The rear wall closes the chamber of a wet blast cabinet, in warm water and glass bead. Make 40 a year from sheets no larger than 3,000 x 1,500 mm. Positions are x/z in mm from the middle of its lower edge, x toward the door.
- Side walls and roof meet it at x ±750 and z 1,117.
- Pump recess: x 27.5 to 452.5, z 90 to 691.
- Vent spigot, 110 across: −610/1,000. Filling socket, 20 across: −45/140.
- M8 outside: hinges 715/120, 715/180, 715/523, 715/583, 715/926, 715/986; control box −570/185, −570/695, −210/185, −210/695.
- M6 outside: clips −708/130, −708/555, −708/980, −65/50, −130/120, −130/560, −130/1,000, −35/230; earth −140/300.
- M6 inside, for the rubber lining: z 77, x −712, −537, −362, −187, −12, 490.5 and 665.5.
- The lowest hinge pulls outward with about 2,200 N on its two points.
- Fixings may not leak or stand out of the other face.

With 26 fixing points on a wet wall, through bolts would mean 26 possible leaks. Self-clinching studs close their own holes and end flush on the far side, so the lining lies flat over them. The wall therefore has plain holes, ten of 8 mm and sixteen of 6 mm.

It is a flat piece of 3 mm 304 stainless, 1,500 x 1,117 mm, cut by laser in one setting with all its openings. That fits our sheet without a seam. The 3 mm give the studs' heads and ribs enough metal to sink into.

The lowest hinge's two studs carry 1,100 N each. On the 36.6 mm² of an M8 thread that is 30 MPa.

The vent's hole is 110.1 mm and the socket's 20.2 mm, close enough to centre each fitting while it is welded. The pump recess gets a plain rectangular opening, 425 x 601 mm, so that its sheets can be welded along straight edges.

The model, in CadQuery:

```python
"""Rear wall, seen from inside the chamber. x = 0 is its middle; y is the height above the ground, 870 at the wall's lower edge."""

import math
import cadquery as cq

M6 = (6, 1)
M8 = (8, 1.25)
WIDTH = 1500
HALF = WIDTH / 2
SKIRT_Z, ROOF_Z = 870, 1990  # lower edge of the chamber, roof
SHEET = 3
WELD_PLAY = 0.2
FILL_AT = (-45, 1010)
FILL_SOCKET = (20, 24)
FLOOR_Z = 912  # underside of the work floor inside the chamber
STRIP_Z = FLOOR_Z + 35
STRIP_PITCH = 175
STRIP_X, STRIP_STUDS = (-362, 578), (5, 2)
VENT_X = -610
VENT_Z = 1870
VENT_D = 110
HINGE_X, HINGE_Z = 770, (1020, 1423, 1826)
HINGE_STUDS = [(-55, z) for z in (-30, 30)]
PUMP_X = 240
PUMP_TILT = 45
WELL = 425
WELL_Z = 960
WATER_BLOCK_AT = (-HALF + SHEET, 1360, 110)
GALLERY_X = 19
TUBE_CLIP_Z = (1000, 1425, 1850)
FILL_CLIP_Z = 920
BOX_X = -390
BOX_Z = 1310
BOX_STUDS = [(x, y) for x in (-180, 180) for y in (-255, 255)]
WALL_EARTH_AT = (-140, 1170)  # earth stud on the wall
SADDLE_HOLE = 20
CABLE_X = -110
REAR_SADDLES = [*((CABLE_X, z) for z in (1870, 1430, 990)), (PUMP_X - 255, 1100)]  # x, z


def cos(degrees):
    return math.cos(math.radians(degrees))


def strip_holes(count):
    return [((k - (count - 1) / 2) * STRIP_PITCH, 0) for k in range(count)]


WELL_IN = WELL * cos(PUMP_TILT)
TUBE_CLIP_FIXINGS = [
    *((WATER_BLOCK_AT[0] + GALLERY_X + SADDLE_HOLE, z) for z in TUBE_CLIP_Z),
    (FILL_AT[0] - SADDLE_HOLE, FILL_CLIP_Z),
]
HINGE_FIXINGS = [(HINGE_X + x, hinge_z + z) for hinge_z in HINGE_Z for x, z in HINGE_STUDS]
BOX_FIXINGS = [(BOX_X + x, BOX_Z + z) for x, z in BOX_STUDS]
SADDLE_FIXINGS = [(x - SADDLE_HOLE, z) for x, z in REAR_SADDLES]
LINING_STUDS = [(x + along, STRIP_Z) for x, count in zip(STRIP_X, STRIP_STUDS) for along, _ in strip_holes(count)]

wall = (
    cq.Workplane("XY")
    .center(0, (SKIRT_Z + ROOF_Z - SHEET) / 2)
    .rect(WIDTH, ROOF_Z - SHEET - SKIRT_Z)
    .extrude(SHEET)
)
well = (
    cq.Workplane("XY")
    .center(PUMP_X, WELL_Z + WELL_IN)
    .rect(WELL, 2 * WELL_IN)
    .extrude(SHEET)
)
wall = wall.cut(well)

for d, places in (
    (VENT_D + 0.1, [(VENT_X, VENT_Z)]),
    (FILL_SOCKET[0] + WELD_PLAY, [FILL_AT]),
    (M6[0], LINING_STUDS),
    (M8[0], HINGE_FIXINGS + BOX_FIXINGS),
    (M6[0], [*TUBE_CLIP_FIXINGS, *SADDLE_FIXINGS, WALL_EARTH_AT]),
):
    wall = wall.cut(cq.Workplane("XY").pushPoints(places).circle(d / 2).extrude(SHEET))

result = wall
```
